This cross wall stands on the bed of a strip lane, carries the lane's rails and tables, and holds the motor of the strip puller. From the lane's middle (y = 0), the bed (z = 0) and the line where two tables meet (x = 0), the tables rest at z = 92 mm and press down with up to 320 N, and 12 mm side rails rest at z = 72 with their inner faces at y = ±142. The motor has a 40 mm flange, with two M4 screws opposite each other on a 46 mm circle at 45°, and a 30 mm spigot, seated at x = -15 on an axis at z = 25; its coupling, 25 mm in diameter, runs from x = -11 to 31, has clamp screws at x = -7 and 27, y = 8, that are turned from above, needs its far hub free from x = 20, and slips at 0.2 N m; 120 walls are needed a year.

The wall sets heights and one axis, and its loads are small. I mill it from 6061 plate and anodise it. Both rail seats are cut from one zero, so that the rails stand parallel.

It is 30 mm thick. Each table gets about 15 mm to lie on, with its M4 screws 8 mm from the joint, and the wall ends at x = 15, short of the coupling's far hub.

One 30 mm bore runs right through. It centres the motor's spigot and lets the 25 mm coupling pass with 2.5 mm all round. Two M4 threads beside it hold the motor.

The near clamp screw lies inside the wall, so an 8 mm hole leads down to it from the top; a key reaches it while the table is off.

Two M6 screws hold the wall to the bed. Their 11 mm counterbores go down 76 mm and leave 16 mm to clamp, so 25 mm screws are long enough. Each side rail has one M6 thread in the flank.

The part in CadQuery (millimetres):

```python
"""Motor bulkhead. x and y of the solid are the brief's, but z counts from the floor: the bed, the brief's z = 0, is at z = 800."""

import math
import cadquery as cq

PITCH = {4: 0.7, 6: 1}
LINE = 900  # top of the tables, on which the strip lies
LANE_HALF = 154
BED = 800
SIDE_RAIL_T = 12
SIDE_RAIL_Z = (872, LINE + 1)
LANE_IN = LANE_HALF - SIDE_RAIL_T
TABLE_Z = (LINE - 8, LINE)
PLATFORM_X = 358
BULKHEAD_T = 30
SCREW_Z = BED + 25
COUPLING_X = 347
KEY_HOLE_AT = (COUPLING_X + 4 - PLATFORM_X, 8)
KEY_HOLE_D = 8
SERVO_SPIGOT = 30
TABLE_SCREW_X = 8  # either side of a bulkhead's middle
SERVO_SCREW_AT = 23 / math.sqrt(2)


def tap(part, face, points, d, reach):
    """Tapped holes: the thread runs 1.5 pitches past the screw's tip, and the core hole 2 more."""
    pitch = PITCH[d]
    part = part.copyWorkplane(face).pushPoints(points).hole(d, reach + 1.5 * pitch)
    return part.copyWorkplane(face).pushPoints(points).hole(round(d - pitch, 1), reach + 3.5 * pitch)


bed = cq.Workplane("XY", origin=(0, 0, BED))
top = cq.Workplane("XY", origin=(0, 0, TABLE_Z[0]))
front = cq.Workplane("XZ", origin=(0, -LANE_IN, 882))
back = cq.Workplane("ZX", origin=(0, LANE_IN, 882))
servo_face = cq.Workplane("ZY", origin=(-BULKHEAD_T / 2, 0, SCREW_Z))


def make_bulkhead():
    lower = cq.Workplane(bed.plane).rect(BULKHEAD_T, 2 * LANE_HALF).extrude(SIDE_RAIL_Z[0] - BED)
    upper = cq.Workplane(bed.plane).rect(BULKHEAD_T, 2 * LANE_IN).extrude(TABLE_Z[0] - BED)
    bulkhead = lower.union(upper)
    # Clearance holes and counterbores for screws that pass through the part.
    bulkhead = bulkhead.copyWorkplane(top).pushPoints([(0, -65), (0, 65)]).cboreHole(6.6, 11, 76)
    # Side rail screws
    bulkhead = tap(bulkhead, front, [(0, 0)], 6, 16 - 5.5)
    bulkhead = tap(bulkhead, back, [(0, 0)], 6, 16 - 5.5)
    # Table screws
    table_screws = [(x, y) for x in (-TABLE_SCREW_X, TABLE_SCREW_X) for y in (-95, 95)]
    return tap(bulkhead, top, table_screws, 4, 12 - 3.5)


bulkhead = (
    make_bulkhead()
    .copyWorkplane(servo_face)
    .pushPoints([(0, 0)])
    .hole(SERVO_SPIGOT, BULKHEAD_T)
    .copyWorkplane(top)
    .pushPoints([KEY_HOLE_AT])
    .hole(KEY_HOLE_D, TABLE_Z[0] - SCREW_Z)  # the key reaches the coupling's hub through it
)
servo_screws = [(s * SERVO_SCREW_AT, s * SERVO_SCREW_AT) for s in (-1, 1)]
result = tap(bulkhead, servo_face, servo_screws, 4, 12 - 5)
```
